A robot joint's cables pass through its middle, and this tube keeps them off the motor shaft and also turns the encoder that reads the joint's angle. From its stop in the output flange, where it sits in a Ø30 socket 11.7 mm deep, it runs back through a shaft bored Ø31.5 that turns at up to 3025 rpm, then through a 4 mm wide encoder ring at 144.3 mm, held by a set screw, to a ball bearing of 30 mm bore between 148.8 and 152.8 mm. Only the encoder and the cables' twist load it; plugs needing Ø17 must pass, the flange's opening beyond is Ø26, a rubber bush pressed in through it reaches 4 mm into the tube and leaves Ø24.4, the space is dry, and 1200 are required yearly.

Shaft and bearing leave little choice outside, so the tube has one diameter, 29.98 mm, along its whole length of 152.8 mm. It slides through the bearing and the encoder ring from one end, and clears the fast-turning shaft by about 0.75 mm.

The bore is 26 mm, flush with the flange's opening, so the bush fits both and no edge catches a cable. That passes the plugs with room to spare and lets the cores shift as they twist. The wall that remains is 2 mm, enough for the encoder's set screw to press on.

I turn it from 6061-T6. A plastic tube would be lighter but would wind up and creep under the set screw, and the encoder would report that as joint movement.

At the front it is bonded into its socket, since the load is small and a screw would need a thicker wall. Small chamfers outside lead it into its fits.

The part in FreeCAD (millimetres):

```python
"""Cable tube 32. Its front end, at the stop in the output flange, lies at z = 70, and it runs back to z = -82.8."""

import FreeCAD as App
import Part
from FreeCAD import Vector

BOARD_T = 1.6
READER_CHIP = 1.7
READ_GAP = 0.5
RING_T = 4
RING_GAP = 0.5
TRACK_Z = BOARD_T + READER_CHIP + READ_GAP
FLOOR_Z = TRACK_Z + 2 * (RING_T + RING_GAP)

PILOT = 4
SHIM_ROOM = 1
B6706 = ("6706", 30, 37, 4)
B6709 = ("6709", 45, 55, 6)


class D32:  # J1 and J2
    """Sizes of one drive module. z = 0 is its seat in the casting, and +z points to its output."""

    hat_rim = 4
    roller_w = 24
    spline_w = 13.5
    # output flange and the link on it
    out_t = 14
    tube = (30, 26)  # outside, bore
    steady = B6706  # bearing at the tube's rear end
    # rotor shaft
    rear = B6709
    # frameless motor and its carrier
    stack = 25
    coil = 6
    flange_t = 6
    plate_t = 6
    # brake
    brake_t = 22

    z_gear = flange_t + plate_t
    z_ring = z_gear + hat_rim + roller_w
    z_spline = z_ring + 0.5 + spline_w
    z_out = z_spline + out_t
    z_stack = flange_t - 2.5 - coil - stack
    z_floor = z_stack - coil - 2
    z_back = z_floor - rear[3] - SHIM_ROOM - 1.5
    z_brake = z_back - brake_t
    z_tube = z_brake - FLOOR_Z - steady[3]


def outline(points):
    """A closed face through (u, v) corners, u along x and v along z."""
    corners = [Vector(u, 0, v) for u, v in points]
    return Part.Face(Part.makePolygon(corners + corners[:1]))


def tube_end(d):
    return d.z_out + PILOT - 2


def tube_r(d):
    """Turned all along, to slide in its bearing."""
    return d.tube[0] / 2 - 0.01


def tube_profile(d):
    outer, inner, low, high = tube_r(d), d.tube[1] / 2, d.z_tube, tube_end(d)
    return [(inner, low), (outer - 0.3, low), (outer, low + 0.3), (outer, high - 0.3), (outer - 0.3, high), (inner, high)]


d = D32

tube = outline(tube_profile(d)).revolve(Vector(0, 0, 0), Vector(0, 0, 1), 360)

result = tube
Part.show(result)
```
